- Horizontal member of a glazed door, used at the top and, turned over, at the bottom, where it carries the 42 N pane.
- Datum: middle of the front edge beside the glass. Heights run away from the glass.
- The stiles are 360 mm apart in the front 8 mm of depth and 380 apart behind that, to the door's rear at 22.
- Their round-ended mortises are 40.2 x 8 and 33 deep, measured from the 380 faces, centred at height 32 and depth 12.
- The pane's edge is at height 8 and needs 2 mm of room for rubber blocks. It is 4 thick, with 1 mm of sealant in front and a 9 mm bead behind.
- The cabinet's frame is at height 70; keep a 2 mm gap.
- The 70 N door hangs from one stile.
- 120 a year.

Because the stiles are rebated, one straight shoulder would leave a hole behind the lip. I give the rail two: the front 8 mm is 360 long, and the rest is 380 long and fills the stiles' rebates.

It is planed pine, 68 high and 22 thick. A 10 mm rebate along the glass edge takes the pane, its rubber blocks and the bead. On the lower rail, the floor of that rebate carries the glass.

The joints keep the door from sagging, so the tenons are large: 40 wide and 32 long, which gives about 2,000 mm² of flat cheek each for glue. At 7.8 mm thick and with rounded ends, they fill the mortises to within 0.2 mm. Each ends 16 mm short of the rail's outer edge. The router cuts them with the strip on end. The outer front edge is eased to 1.5 mm.

CAD program (CadQuery, mm):

```python
"""Door rail. Origin: middle of the front edge beside the glass. The long rear shoulders fill the stiles' rebates."""

import cadquery as cq

WIDTH = 600
STOCK = 22  # thickness of face frame and door
FIT = 0.2  # room for glue in a joint
EASE = 1.5  # radius of the outer front edges
FRAME_W = 50
OPEN_W = WIDTH - 2 * FRAME_W
MORTISE = 8
GAP, DOOR_FRAME = 2, 68
DOOR_W = OPEN_W - 2 * GAP
SIGHT_W = DOOR_W - 2 * DOOR_FRAME
LIP = 8
REBATE = 10
DOOR_TENON_L, DOOR_TENON_W, DOOR_TENON_Z = 32, 40, 32  # length, width, and middle from the glazed opening
DOOR_TENON_Y = LIP + MORTISE / 2
REBATE_W = SIGHT_W + 2 * REBATE
FROM_FRONT = (True, False, False)


def tenons(shoulder, y, z, tenon_l, tenon_w):
    """A rail's two tenons, rounded to fill their mortises"""
    return (
        cq.Workplane("YZ")
        .center(y, z)
        .slot2D(tenon_w, MORTISE - FIT, 90)
        .extrude(shoulder + tenon_l, both=True)
    )


rail = (
    cq.Workplane("XY")
    .box(SIGHT_W, LIP, DOOR_FRAME, centered=FROM_FRONT)
    .edges("<Y and >Z")
    .fillet(EASE)
)
back = cq.Workplane("XY", origin=(0, LIP, REBATE)).box(
    REBATE_W, STOCK - LIP, DOOR_FRAME - REBATE, centered=FROM_FRONT
)

result = rail.union(back).union(
    tenons(REBATE_W / 2, DOOR_TENON_Y, DOOR_TENON_Z, DOOR_TENON_L, DOOR_TENON_W)
)
```
